Two gears in a small servo gearbox turn on one fixed axle. Please design the axle. Measure from the gear case's inner face, rearward positive.

- Gear case, aluminium, 3.5 thick, through hole Ø3: the only place where the axle may be fixed.
- Slow gear, bore 3.00, from 0.4 to 10.4. At peak it loads the axle with 336 N at 3.4 and 139 N at 8.5, their directions 40 degrees apart, at up to 130 rpm.
- Support plate, hole 2.98, from 10.5 to 12.5.
- Fast gear, bore 2.06, from 12.7 to 19.2, about 29 N, up to 2,400 rpm.
- Rear case, hole 2.03, from 19.3 to 21.8.

The gears are hardened steel and run in grease, in dry air. The axle must also keep the slow gear off the case and the fast gear off the plate. 600 a year.

The slow gear decides the size. Between case and plate, over about 10.8 mm, its two forces bend a 2.97 journal with about 860 N mm, or 335 MPa. Hardened 16MnCr5 carries that, and gives both gears a hard surface to run on. The pin is turned from both ends, case-hardened and ground.

A 3.016 seat, 3.3 long, is pressed into the case until a collar, Ø4.6 x 0.3, meets its face. The collar sets the depth and spaces the slow gear off the aluminium.

The 2.97 journal runs through the plate to 12.6. There it steps down to 2.01, so the fast gear runs against a steel shoulder that stands 0.1 proud of the plate. The thin end stops at 21.5, inside the rear case's hole, so this length too is held on both sides. Chamfers at both ends lead the pin into its holes.

CAD program (FreeCAD, mm):

```python
"""Middle gear pin. Axle of the slow and fast gears; z = 0 is the face of its collar that stops on the gear case, and the rear lies toward -Z.

CEILING is the gear case's inner face. It and the three MIDDLE_PIN stations are measured rearward from a point 18.2 in front of that face.
"""

import FreeCAD as App
import Part
from FreeCAD import Vector

LEAD_IN = 0.3
CEILING = 18.2
PIN_D = 2.01
THIRD_BORE = 3
THIRD_PLAY = 0.03
MIDDLE_PRESS = 0.016
PIN_COLLAR_D = 4.6
PIN_COLLAR = 0.3
MIDDLE_PIN_FROM, MIDDLE_PIN_STEP, MIDDLE_PIN_TO = 14.9, 30.8, 39.7
PIN_LEAD_IN = 0.2
SMALL_BREAK = 0.1
THIRD_JOURNAL_D = THIRD_BORE - THIRD_PLAY


def half_section(*points):
    """The half section of a round piece, from (diameter, z) corners."""
    section = [Vector(d / 2, 0, z) for d, z in points]
    return Part.Face(Part.makePolygon(section + section[:1]))


seat, third, c = THIRD_BORE + MIDDLE_PRESS, THIRD_JOURNAL_D, PIN_LEAD_IN
corners = [(0, MIDDLE_PIN_FROM), (seat - 2 * c, MIDDLE_PIN_FROM), (seat, MIDDLE_PIN_FROM + c), (seat, CEILING), (PIN_COLLAR_D, CEILING),
           (PIN_COLLAR_D, CEILING + PIN_COLLAR), (third, CEILING + PIN_COLLAR), (third, MIDDLE_PIN_STEP - SMALL_BREAK), (third - 2 * SMALL_BREAK, MIDDLE_PIN_STEP),
           (PIN_D, MIDDLE_PIN_STEP), (PIN_D, MIDDLE_PIN_TO - LEAD_IN), (PIN_D - 2 * LEAD_IN, MIDDLE_PIN_TO), (0, MIDDLE_PIN_TO)]
pin = half_section(*[(d, CEILING - station) for d, station in corners]).revolve(Vector(0, 0, 0), Vector(0, 0, 1), 360)

result = pin
Part.show(result)
```
